- Locks a rope drum when power fails, by dropping into a toothed wheel. Four a year.
- Datum: the pivot, with the pawl lifted; x outward, y up.
- Pivot: a fixed bush, Ø7.95, with 12.2 mm of length free.
- Wheel: axis at (−18, −61), 98 teeth, module 1, Ø100, 12 mm wide. The load drives its top toward the pivot.
- Worst load: 1400 N of rope on a 20 mm drum radius.
- Lift: 9° from engaged to clear.
- A flat steel plate lies level at y = 4 when lifted, with M3 clearance holes at x = −55 and −45, mid-width. A spring presses it down at x = −46, and a magnet holds it at x = −60.
- Cocking servo: a Ø3 pin on an 8 mm crank about (−26, 11). It lifts the pawl at −5° and parks at −50°; the pawl must then fall freely.
- It should seat within about 10 ms.

The tooth load is 1400 × 20 / 49 = 571 N on a narrow nose, so the pawl is C45 steel, milled from 12 mm plate to the wheel's full width and blackened.

The nose has 20° flanks and reaches 1.5 mm into the teeth. Its thrust passes at least 5.5 mm under the pivot from 18 mm away. That ratio, 0.31, lets the load draw the nose in even at a friction of 0.3. Lifted by 9°, the nose clears the wheel by about 0.8 mm.

A tail 60 mm long and 4 mm thick carries the plate on two M3 threads. It is thin, and a Ø9 hole lightens the body, because a light pawl falls faster.

The servo's pin works in a 5 × 9.6 mm window. It lifts the upper edge, then parks at the lower end, so the falling pawl never meets it. The outline's inner corners have a 2.1 mm radius, for a 4 mm cutter; the window's have 1.5 mm.

CAD program (CadQuery, mm):

```python
"""Pawl."""

from math import asin, atan2, cos, degrees, dist, hypot, radians, sin, tan
import cadquery as cq

DRIVE_X = 56
WHEEL_TEETH = 98
WHEEL_MODULE = 1
WHEEL_W = 12
PAWL_AT = (18, 61)
PAWL_HUB = 20
PAWL_BORE = 8
PAWL_LIFT = 9
PAWL_DEPTH = 1.5
PAWL_LEAN = 20
PAWL_NOSE, PAWL_NOSE_SHIFT = 0.5, 0.4
PAWL_LOBE = 15
PAWL_WINDOW, PAWL_HOLE, PAWL_HOLE_AT = (5, 9.6), 9, (-12, 1)
PAWL_TAIL_L, PAWL_TAIL_T, PAWL_ROOT_R = 60, 4, 2.1
ARMATURE_SCREWS = (19, 29)
SERVO_AT = (-8, 72)
HORN_R = 8
HORN_ANGLE, HORN_SWING = -50, 45  # parked, and from there to the cocked pawl
HORN_PIN_D = 3


def polar(radius, angle, centre=(0, 0)):
    return (centre[0] + radius * cos(radians(angle)), centre[1] + radius * sin(radians(angle)))


def course(circles):
    """A strip drawn taut round circles (x, y, radius; positive to the left): start, end and heading of each straight."""
    runs = []
    for a, b in zip(circles, circles[1:]):
        heading = degrees(atan2(b[1] - a[1], b[0] - a[0]) - asin((b[2] - a[2]) / dist(a[:2], b[:2])))
        runs.append((polar(a[2], heading - 90, a), polar(b[2], heading - 90, b), heading))
    return runs


WHEEL_R = WHEEL_MODULE * (WHEEL_TEETH / 2 + 1)
PIVOT_X = DRIVE_X + PAWL_AT[0]
COCKED_PIN = polar(HORN_R, HORN_ANGLE + HORN_SWING, SERVO_AT)
PIN_REACH = dist(COCKED_PIN, PAWL_AT)
PIN_ANGLE = degrees(atan2(COCKED_PIN[1] - PAWL_AT[1], COCKED_PIN[0] - PAWL_AT[0]))
WINDOW_AT = polar((PAWL_WINDOW[1] - HORN_PIN_D) / 2, PIN_ANGLE + 90, polar(PIN_REACH, PIN_ANGLE))
TAIL_SCREWS = [(x - PIVOT_X, WHEEL_W / 2) for x in ARMATURE_SCREWS]


def pawl_outline():
    """The lifted pawl, about its pivot: hub, a lobe for the servo's pin, a tail for the armature, and a nose.
    A tooth's thrust passes 5.5 to 7.4 mm under the pivot, 18 mm away: it draws the nose in to the root against a friction of 0.3."""
    gap, axis = 90 - 360 / WHEEL_TEETH - PAWL_LIFT, polar(hypot(*PAWL_AT), degrees(atan2(PAWL_AT[1], PAWL_AT[0])) + 180 - PAWL_LIFT)
    nose = lambda across, out: polar(across - PAWL_NOSE_SHIFT, gap + 90, polar(WHEEL_R - PAWL_DEPTH + out, gap, axis))
    flank = lambda way, out: nose(way * (PAWL_NOSE / 2 + out * tan(radians(PAWL_LEAN))), out)
    heel = flank(-1, 4.2)
    runs = course([(*heel, 0), (0, 0, PAWL_HUB / 2), (*WINDOW_AT, PAWL_LOBE / 2), (*flank(1, 4.5), 0)])
    tail = cq.Workplane("XY").box(PAWL_TAIL_L, PAWL_TAIL_T, WHEEL_W, centered=False).translate((-PAWL_TAIL_L, 0, 0))
    return (
        cq.Workplane("XY")
        .moveTo(*runs[2][1])
        .lineTo(*flank(1, 0))
        .lineTo(*flank(-1, 0))
        .lineTo(*heel)
        .lineTo(*runs[0][1])
        .tangentArcPoint(runs[1][0], relative=False)
        .lineTo(*runs[1][1])
        .tangentArcPoint(runs[2][0], relative=False)
        .close()
        .extrude(WHEEL_W)
        .union(tail)
        # the inner corners: both sides of the nose, both sides of the tail
        .edges("|Z")
        .edges(cq.selectors.BoxSelector((-30, -8, 0), (-10, 5, WHEEL_W)))
        .fillet(PAWL_ROOT_R)
    )


def pawl_window():
    """The servo's pin lifts its upper edge, and then parks at its lower end: the pawl falls home without meeting it."""
    return (
        cq.Workplane("XY")
        .rect(*PAWL_WINDOW)
        .extrude(WHEEL_W)
        .edges("|Z")
        .fillet(HORN_PIN_D / 2)
        .rotate((0, 0, 0), (0, 0, 1), PIN_ANGLE)
        .translate((*WINDOW_AT, 0))
    )


pawl = (
    pawl_outline()
    .cut(pawl_window())
    .faces(">Z")
    .workplane(origin=(0, 0, WHEEL_W))
    .hole(PAWL_BORE)
    .pushPoints([PAWL_HOLE_AT])
    .hole(PAWL_HOLE)
    .cut(cq.Workplane("XZ").pushPoints(TAIL_SCREWS).circle(3 / 2).extrude(-PAWL_TAIL_T))
)

result = pawl
```
